Six of these close the sides of a drone's hub, and each carries two motor controllers. Origin at the panel's centre, x along it, y up.
- The hub's plates are 2 mm thick with inner faces 50 mm apart. Each has slots 20.2 x 1.7 mm at x = ±80 for locating the panel.
- Arm blocks at both ends leave 213 mm of length.
- Controllers sit at x = ±53. Each is a board 72 x 34 mm with two opposite corners cut away (9 x 10 mm), screwed to a heat sink of 76 x 38 mm that lies against the panel's outside.
- Board and sink must come out together from outside, with the hub closed.
- Two M3 screws hold each sink, at (33, -13) and (-33, 13) from the board's centre.
- Outdoor use; 600 a year.

This is a light wall with openings, so I laser it from 1.5 mm sheet of 6061 and leave it flat.

It is 211 × 50 mm, and 20 mm tabs reach through both plates' slots. The tabs' corners are chamfered by 0.8 mm, so that the upper plate finds them when it is lowered on.

To let a controller out through the wall, each window follows the board's outline with 1 mm of play all round. The board's cut corners leave metal in two corners of the window, and that is where the sink's screws go. Nobody can hold a nut inside a closed hub, so these are 4.2 mm holes for pressed-in M3 nuts, with 2.9 mm of sheet between hole and window.

Above and below the windows 7 mm of sheet remain, and 32 mm between the two.

The model, in OpenSCAD:

```openscad
// Side panel. z points into the hub; a controller comes out through each window, with its heat sink.

$fn = 96;

PLATE = 2;
FLOOR_Z = -30;
ROOF_Z = 20;
HUB_GAP = ROOF_Z - FLOOR_Z;
PANEL_LENGTH = 211;
PANEL_T = 1.5;
TAB_W = 20;
TAB_AT = 80;
TAB_LEAD = 0.8;
ESC_AT = 53;
SINK_SCREWS = [[33, -13], [-33, 13]];
CLINCH_HOLE = 4.2;
ESC_W = 72;
ESC_H = 34;
ESC_CORNER = 2;
ESC_NOTCH = [27, 7];
ESC_PLAY = 1;

// Rounds every corner, inner and outer.
module rounded(r) {
    offset(r = r) offset(delta = -r)
        offset(r = -r) offset(delta = r)
            children();
}

// Two opposite corners are cut away for the heat sink's screws.
module controller_outline(play = 0) {
    x = ESC_W / 2 + play;
    y = ESC_H / 2 + play;
    notch_x = ESC_NOTCH[0] + play;
    notch_y = ESC_NOTCH[1] + play;
    half = [[notch_x, -y], [notch_x, -notch_y], [x, -notch_y], [x, y]];
    rounded(ESC_CORNER)
        polygon([for (s = [1, -1]) for (p = half) s * p]);
}

module chamfered_rectangle(w, h, c) {
    hull() {
        square([w - 2 * c, h], center = true);
        square([w, h - 2 * c], center = true);
    }
}

module plan() {
    difference() {
        union() {
            for (x = [-TAB_AT, TAB_AT])
                translate([x, 0])
                    chamfered_rectangle(TAB_W, HUB_GAP + 2 * PLATE, TAB_LEAD);
            square([PANEL_LENGTH, HUB_GAP], center = true);
        }
        for (x = [-ESC_AT, ESC_AT])
            translate([x, 0]) {
                controller_outline(ESC_PLAY);
                for (p = SINK_SCREWS)
                    translate(p) circle(d = CLINCH_HOLE);
            }
    }
}

linear_extrude(height = PANEL_T) plan();
```
